On top of an underwater vehicle, a sonar stands between two upright side plates. This part braces one side plate back to a horizontal bridge plate, so that a bump does not rock it fore and aft; it carries no steady load. Datum is the M4 hole in the side plate. The bridge is 10 mm thick and takes two thread-forming 4.2 mm screws in its end face, 138 and 155 mm aft of the datum and 42 mm below it. The side plate's inner face lies 8 mm outboard of the bridge's end face. A bracket wall fills the outer half of that gap, up to 22 mm below the datum and as far as 23 mm aft. Sea water; 80 a year.

The 8 mm between side plate and bridge sets the thickness, so the part is a flat strip of 8 mm HDPE, routed in one outline. HDPE takes knocks, does not corrode and adds no weight in water.

The strip is 12 mm wide with round ends. A 4.5 mm hole leaves 3.75 mm of plastic on each side. The two rear holes are 17 mm apart, so the strip cannot turn on the bridge, and one hole is enough at the front.

From the front hole the strip runs high over the bracket wall, at least 16 mm clear of it, and then falls in a gentle bow to the bridge. The bends have radii of 20 to 40 mm along the middle line, which the cutter follows without stopping. Edges are rounded to 2 mm so that they do not chafe a lead or a line.

The model, in FreeCAD:

```python
"""Stay, in side view: x runs aft, y up, and the datum hole lies at STAY_TOP, not at the origin."""

import math
import FreeCAD as App
import Part
from FreeCAD import Vector

MID_Z = -56  # RAIL_W counts from this height
THIN_PLATE = 10  # the bridge, whose underside is at RAIL_TOP
EDGE_R = 2  # on the edges of routed plates
CLEAR = {2: 2.4, 3: 3.4, 4: 4.5, 5: 5.5, 6: 6.6, 8: 9, 10: 11, 12: 13.5}
RAIL_W = (140, 175)
RAIL_TOP = MID_Z + RAIL_W[1]
CAGE_T = 8
STAY_TOP = (-101, 166)
STAY_PATH = [STAY_TOP, (-72, 172, 20), (-44, 148, 40), (18, 124, 30), (54, 124)]
STAY_BAND, STAY_SCREWS = 12, (37, 54)


def path(corners):
    """Lines and arcs through the corners."""
    points = [Vector(c[0], c[1], 0) for c in corners]
    edges, last = [], points[0]
    for k in range(1, len(points) - 1):
        here, size = points[k], corners[k][2]
        back = (points[k - 1] - here).normalize()
        on = (points[k + 1] - here).normalize()
        half = back.getAngle(on) / 2
        run = size / math.tan(half)
        crown = here + (back + on).normalize() * (size / math.sin(half) - size)
        start, end = here + back * run, here + on * run
        edges.append(Part.LineSegment(last, start).toShape())
        edges.append(Part.Arc(start, crown, end).toShape())
        last = end
    edges.append(Part.LineSegment(last, points[-1]).toShape())
    return edges


def band(corners, width):
    """A strip of even width along a line, with round ends."""
    return Part.Face(Part.Wire(path(corners)).makeOffset2D(width / 2))


stay = band(STAY_PATH, STAY_BAND).translated(Vector(0, 0, -CAGE_T / 2)).extrude(Vector(0, 0, CAGE_T))
stay = stay.makeFillet(EDGE_R, [e for e in stay.Edges if e.BoundBox.ZLength < CAGE_T / 2])
for x, y in [STAY_TOP] + [(x, RAIL_TOP + THIN_PLATE / 2) for x in STAY_SCREWS]:
    stay = stay.cut(Part.makeCylinder(CLEAR[4] / 2, CAGE_T + 2, Vector(x, y, -CAGE_T / 2 - 1)))

result = stay
Part.show(result)
```
